This shaft carries everything that turns in a small servo motor. Positions are measured from the mounting face, plus toward the rear.

- Machine: 14 h6, tip at -30, key 5 x 5 x 16 with rounded ends.
- 6202 bearing, bore 15, at 0.4 to 11.4, with a DIN 471 15x1 circlip in front.
- Rotor cores and end rings, bore 18, at 15 to 37.
- A fixed hole of 17 mm lies between rotor and brake.
- Brake hub, bore 14, at 65.3 to 71.3.
- 6001 bearing, bore 12, at 72 to 80, with a 12x1 circlip behind.
- Encoder hub, bore 8, on a shim at 83.5, up to 95.3.

All but the key, the front bearing and its circlip go on from the rear. Loads: 245 N sideways at -25, 68 N along the axis, 1.91 N m, up to 5000 rpm. The encoder needs its seat to run true. We build 20,000 a year.

Since the rotor, hub and rear bearing come from the rear, the diameters fall that way: 18, 16, 14, 12 and 8 mm behind a 20 mm collar. The collar stops the front bearing on one side and the rotor on the other. The 16 mm waist clears the fixed hole by 0.5 mm all round.

The worst bending is at the rear end of the front bearing's seat, where the section is 14.6 mm: 108 N from the rear bearing × 65.7 mm / 305 mm³ = 23 MPa. C45 takes this without hardening.

I turn it from bar and grind all seats between centres, so that they share one axis; both ends have centre holes for this. Each ground shoulder has a relief 1.1 mm wide and 0.2 deep for the wheel's edge. The seats for rotor and brake hub are 0.025 mm over size, the encoder's 0.02 under, so that its hub slides and turns for setting. The keyway, 3 mm deep, runs out at the tip.

The model, in CadQuery:

```python
"""Shaft."""

import math
import cadquery as cq

RECESS_Z = 0.6
FRONT_BEARING, REAR_BEARING = (15, 35, 11, 21.4), (12, 28, 8, 17.1)  # 6202, 6001
BEARING_PROUD = 0.2  # the front bearing stands this far out of its bore in the housing, whose edge is at RECESS_Z
FRONT_BEARING_Z, REAR_BEARING_Z = RECESS_Z - BEARING_PROUD, 72
FRONT_SEAT_END = FRONT_BEARING_Z + FRONT_BEARING[2]
REAR_BEARING_END = REAR_BEARING_Z + REAR_BEARING[2]
CLIP_GROOVE_W = 1.1
FRONT_GROOVE_D = 14.3
REAR_GROOVE_D = 11.5
STACK_Z, SHEET_T, SHEETS = 17, 0.5, 36  # the stator's sheets; the rotor cores lie level with them and are as long
STACK_L = SHEETS * SHEET_T
STACK_END = STACK_Z + STACK_L
CORE_BORE = 18
BALANCE_T = 2
PRESS_FIT = 0.025  # JS6 on js5: 0.016 to 0.034
BEARING_FIT = 0.005  # js5 about this size makes k5
SHAFT_D, SHAFT_OUT, JOURNAL_Z = 14, 30, -2
KEY_W = 5
KEY_FIT = 0.02
KEYWAY_DEEP = 3
KEYWAY_L = 18.5
CENTRE_D, CENTRE_PILOT_D, CENTRE_DEEP = 3, 1.6, 3
COLLAR_D, WAIST_D, HUB_BORE, TAIL_D, TAIL_Z, SHAFT_END = 20, 16, 14, 8, 83.5, 95.3
RELIEF_W, RELIEF_DEEP, SHAFT_CHAMFER = 1.1, 0.2, 0.3
HUB_Z = 65.3
SLIP_FIT = 0.02


def lean(height, degrees):
    return height * math.tan(math.radians(degrees))


def turned(corners):
    """A half section of corners (r, z), revolved about Z."""
    return cq.Workplane("XZ").polyline(corners).close().revolve(360, (0, 0, 0), (0, 1, 0))


def ring(r0, r1, z0, z1):
    return turned([(r0, z0), (r1, z0), (r1, z1), (r0, z1)])


SHAFT_STEPS = [(SHAFT_D, -SHAFT_OUT, JOURNAL_Z, True), (FRONT_BEARING[0] + BEARING_FIT, JOURNAL_Z, FRONT_SEAT_END, True),
               (COLLAR_D, FRONT_SEAT_END, STACK_Z - BALANCE_T, False), (CORE_BORE + PRESS_FIT, STACK_Z - BALANCE_T, STACK_END + BALANCE_T + 1, True),
               (WAIST_D, STACK_END + BALANCE_T + 1, HUB_Z, False), (HUB_BORE + PRESS_FIT, HUB_Z, REAR_BEARING_Z, True),
               (REAR_BEARING[0] + BEARING_FIT, REAR_BEARING_Z, TAIL_Z, True), (TAIL_D - SLIP_FIT, TAIL_Z, SHAFT_END, True)]
SHAFT_GROOVES = [(FRONT_GROOVE_D, FRONT_BEARING_Z - CLIP_GROOVE_W, CLIP_GROOVE_W), (REAR_GROOVE_D, REAR_BEARING_END, CLIP_GROOVE_W),
                 *[(round(d, 1) - 2 * RELIEF_DEEP, z0 if z0 > FRONT_SEAT_END else z1 - RELIEF_W, RELIEF_W) for d, z0, z1, ground in SHAFT_STEPS if ground]]


def shaft_corners():
    """The outline (r, z) with a chamfer on each step."""
    corners, c = [], SHAFT_CHAMFER
    for d, z0, z1, _ in SHAFT_STEPS:
        corners += [(d / 2 - c, z0), (d / 2, z0 + c)] if z0 <= FRONT_SEAT_END else [(d / 2, z0)]
        corners += [(d / 2, z1 - c), (d / 2 - c, z1)] if z1 > FRONT_SEAT_END else [(d / 2, z1)]
    return corners


cone, pilot = (CENTRE_D - CENTRE_PILOT_D) / 2 / math.tan(math.radians(30)), CENTRE_PILOT_D / 2
shaft = turned([(0, -SHAFT_OUT), *shaft_corners(), (0, SHAFT_END)])
for d, z, width in SHAFT_GROOVES:
    shaft = shaft.cut(ring(d / 2, COLLAR_D, z, z + width))
for z, way in ((-SHAFT_OUT, 1), (SHAFT_END, -1)):
    centre = [(0, 0), (CENTRE_D / 2, 0), (pilot, cone), (pilot, CENTRE_DEEP), (0, CENTRE_DEEP + lean(pilot, 31))]
    shaft = shaft.cut(turned([(r, z + way * h) for r, h in centre]))
keyway = (
    cq.Workplane("YZ", origin=(SHAFT_D / 2 - KEYWAY_DEEP, 0, -SHAFT_OUT))
    .slot2D(2 * KEYWAY_L, KEY_W - KEY_FIT, 90)
    .extrude(KEYWAY_DEEP)
)

result = shaft.cut(keyway)
```
